On each side of a robot's pedestal, oil and dirt fall on the painted floor plate, and a removable cover must take them. Measured from the plate's centre, the pedestal is a drum of 235 mm radius with a weld at its foot. A rail runs along y = 258, a guard's foot ends at x = −263, and on one side a stop post reaches out to y = 137 at x = −258. The plate is 30 mm thick and may be tapped. One design should serve both sides, and 300 are needed a year.

The cover lies flat on a thick plate and carries nothing, so 2 mm DC01 sheet is stiff enough. It is laser-cut, needs no bend and is painted. The blank runs from x = −258 to 145 and from y = 146 to 255, which leaves 5 mm to the guard's foot, 3 mm to the rail and 9 mm to the post. An arc of 243 mm radius clears the drum by 8 mm, room for its weld.

The arc leaves a strip only 12 mm wide beside the drum's widest point, and a broad corner at the rear. Both 6.6 mm holes for M6 screws go in that corner, at (−243, 205) and (−205, 243). With no bend and no countersinks, the sheet has no upper side. Turned over, it fits the other side of the pedestal, so one cutting program makes both.

CAD program (FreeCAD, mm):

```python
"""Drip sheet."""

import FreeCAD as App
import Part
from FreeCAD import Vector

CLEAR = {3: 3.4, 4: 4.5, 5: 5.5, 6: 6.6, 8: 9, 10: 11}  # ISO 273 medium

DRIP_T, DRIP_X, DRIP_Y, DRIP_CUT_R = 2, (-258, 145), (146, 255), 243
DRIP_SCREWS = [(-243, 205), (-205, 243)]

outline = Part.makeBox(
    DRIP_X[1] - DRIP_X[0],
    DRIP_Y[1] - DRIP_Y[0],
    DRIP_T,
    Vector(DRIP_X[0], DRIP_Y[0], 0),
)
cuts = [Part.makeCylinder(DRIP_CUT_R, DRIP_T)]
cuts += [Part.makeCylinder(CLEAR[6] / 2, DRIP_T, Vector(x, y, 0)) for x, y in DRIP_SCREWS]

result = outline.cut(cuts)
Part.show(result)
```
